An inductive switch on a gripper reports the jaw's position by seeing a small target that rides in the jaw. Take the axis of the M2.5 spindle that shifts the target as the datum. The spindle lies in a gutter 4.4 mm wide whose floor is 2.2 mm below the axis. Beside it a channel floor, 0.3 mm above the axis, runs sideways to 12.6 mm. The guide's roof passes at 5.8 mm.

The switch's face is 6.4 mm above the axis, centred 6.6 mm to the side, and should have steel within 1 mm. A light spring of up to about 4 N pushes the target outward. A fitter sets it over some 12 mm from the jaw's open end and must then lock it from that same end, against vibration and without bending the spindle. 3,000 are needed a year.

An inductive switch sees steel best, and a part this small with two threads should cut freely, so I use 11SMnPb30, milled on the end of a flat bar, cut to length and blackened.

The section is an L. A lug 4.2 mm wide fills the gutter with 0.1 mm each side and carries the M2.5 thread; the upper part spreads over the channel under the switch. Its top is 5.6 mm above the axis, 0.2 mm below the roof and 0.8 mm from the switch.

For locking, a 0.5 mm slit divides the 5 mm length into two leaves, joined by a 2 mm hinge at the far side. A countersunk M2 screw, reached from the open end, pinches the leaves so that they jam on the spindle's thread. No side load reaches the shank. A round relief of 1.25 mm clears the edge between gutter and channel.

The model, in CadQuery:

```python
"""Switch cam. Target of the inductive switch, with a lug that reaches down to the spindle"""

import cadquery as cq

WIDTH = 50
CHANNEL_Y = 6
CHANNEL_Z = 15.5
SPINDLE_Y, SPINDLE_Z, GUTTER_WIDTH = -6.6, 15.2, 4.4
SPINDLE_THREAD = 2.5
CAM_LENGTH, CAM_HEIGHT, CAM_PLAY, CAM_RELIEF_R = 5, 5.3, 0.1, 1.25
CAM_LUG = GUTTER_WIDTH / 2 - CAM_PLAY
CAM_SIDE = CHANNEL_Y - CAM_PLAY - SPINDLE_Y
CAM_SOLE = CHANNEL_Z - SPINDLE_Z
CAM_SLIT, CAM_HINGE = 0.5, 2
LOCK_AT = (6.2, CAM_SOLE + CAM_HEIGHT / 2)
LOCK_THREAD, LOCK_HOLE, LOCK_HEAD = 2, 2.2, 3.8  # for ISO 14581 M2

top = CAM_SOLE + CAM_HEIGHT
face = cq.Workplane("YZ", origin=(CAM_LENGTH, 0, 0))
slit = (
    cq.Workplane("XY")
    .box(CAM_SLIT, WIDTH, WIDTH, centered=(True, False, True))
    .translate((CAM_LENGTH / 2, CAM_SIDE - CAM_HINGE - WIDTH, 0))
)

cam = (
    cq.Workplane("YZ")
    .moveTo(-CAM_LUG, -CAM_LUG)
    .lineTo(CAM_LUG, -CAM_LUG)
    .lineTo(CAM_LUG, CAM_SOLE)
    .threePointArc(
        (CAM_LUG + CAM_RELIEF_R, CAM_SOLE + CAM_RELIEF_R),
        (CAM_LUG + 2 * CAM_RELIEF_R, CAM_SOLE),
    )
    .lineTo(CAM_SIDE, CAM_SOLE)
    .lineTo(CAM_SIDE, top)
    .lineTo(-CAM_LUG, top)
    .close()
    .extrude(CAM_LENGTH)
    .copyWorkplane(face)
    .pushPoints([(0, 0)])
    .hole(SPINDLE_THREAD)
    .pushPoints([LOCK_AT])
    .hole(LOCK_THREAD)
    .pushPoints([LOCK_AT])
    .cskHole(LOCK_HOLE, LOCK_HEAD, 90, depth=CAM_LENGTH / 2)
    .cut(slit)
)

result = cam
```
